The neck of a wooden toy dinosaur is an upright spine plate standing on a flat shelf, and this cross piece keeps the one square on the other. Heights are from the shelf's middle plane, widths from the centre line. The shelf is 3 mm thick, reaches 15.5 mm to each side and has two slots, 6 by 3 mm, centred 9 mm out. The spine is 3 mm thick and about 22 mm high here, with a 3 mm notch from its top edge down to 13 mm. The shelf's slots and this notch are cut 0.08 mm under size, with a 0.15 mm bump on each long side. A hand may press on the head with 20 N, 16 mm off centre. Sheet varies by 0.2 mm either way; the customer pushes the joint together without glue. One goes into each of 40,000 kits a year.

An arch that straddles the spine and plugs into the shelf meets this with one flat piece of 3 mm plywood, cut by laser. Its slot runs up from below to 13 mm, where it meets the root of the spine's notch, so each plate holds the other. The crown is at 24 mm, which leaves 11 mm of wood over the slot.

The arch stands on the shelf out to 12.8 mm each side. The spine's notch is open above, so a push on the head doesn't hold the arch down, but only tips it. With 20 N at 16 mm, 20 × 16/(12.8 + 9) = 15 N lifts the far side, and the grip of its prong in the shelf must take that. In 2.8 mm sheet the shelf's two bumps bite 0.09 mm deep, over about 3.5 mm² each; at 8 N/mm² and a friction of 0.35 they hold some 20 N. That is little to spare, so a prong of the thinnest sheet should be pulled from its slot, and hold 15 N, before the kits are cut. The two prongs are 6 mm wide with rounded ends, and run 8.5 mm on below the shelf.

The slot is 0.08 mm under size, and a bump on each flank takes up the scatter of the sheet.

The model, in CadQuery:

```python
"""Upper neck rib."""

from math import sqrt
import cadquery as cq

PLY = 3
GRIP = 0.08  # slots and mortises are this much under size
EASE = 0.7  # radius at the mouth of a slot
NIB, NIB_R = 0.15, 2  # a bump on each flank crushes, and takes up the scatter of sheet and cut
SIDES = (-1, 1)  # right, left
NECK_RIBS = ((0, 10, 19, 14), (12, 13, 24, 10))  # place, lap, crown, length of the prongs
PRONG_Y, PRONG_W = 9, 6


def flipped(half):
    """The same run on the other side of the middle line, in the order that continues round the outline."""
    return [(-x, y) for x, y in reversed(half) if x]


def across(half):
    """A run from the middle line outward, continued to the other side."""
    return flipped(half) + half


def neck_rib(lap, crown, prong):
    """An arch that straddles the spine, with two prongs that go down through the shelf."""
    arch = across([(0, crown), (6, crown - 1.5), (10.5, crown - 6), (12.5, 8), (12.8, PLY / 2)])
    foot = PLY / 2
    flank = (PLY - GRIP) / 2
    crest = flank - NIB
    middle = (lap + foot + EASE) / 2
    half = sqrt(2 * NIB_R * NIB - NIB ** 2)

    body = (
        cq.Workplane("XY")
        .moveTo(*arch[0])
        .spline(arch[1:], includeCurrent=True)
        .lineTo(flank + EASE, foot)
        .tangentArcPoint((flank, foot + EASE), relative=False)
        .lineTo(flank, middle - half)
        .threePointArc((crest, middle), (flank, middle + half))
        .lineTo(flank, lap)
        .lineTo(-flank, lap)
        .lineTo(-flank, middle + half)
        .threePointArc((-crest, middle), (-flank, middle - half))
        .lineTo(-flank, foot + EASE)
        .tangentArcPoint((-flank - EASE, foot), relative=False)
        .close()
        .extrude(PLY / 2, both=True)
    )

    prongs = (
        cq.Sketch()
        .push([(side * PRONG_Y, (6 - prong) / 2) for side in SIDES])
        .rect(PRONG_W, prong + 6)
        .reset()
        .vertices()
        .fillet(2)
        .reset()
    )
    return body.union(cq.Workplane("XY").placeSketch(prongs).extrude(PLY / 2, both=True))


result = neck_rib(*NECK_RIBS[1][1:])
```
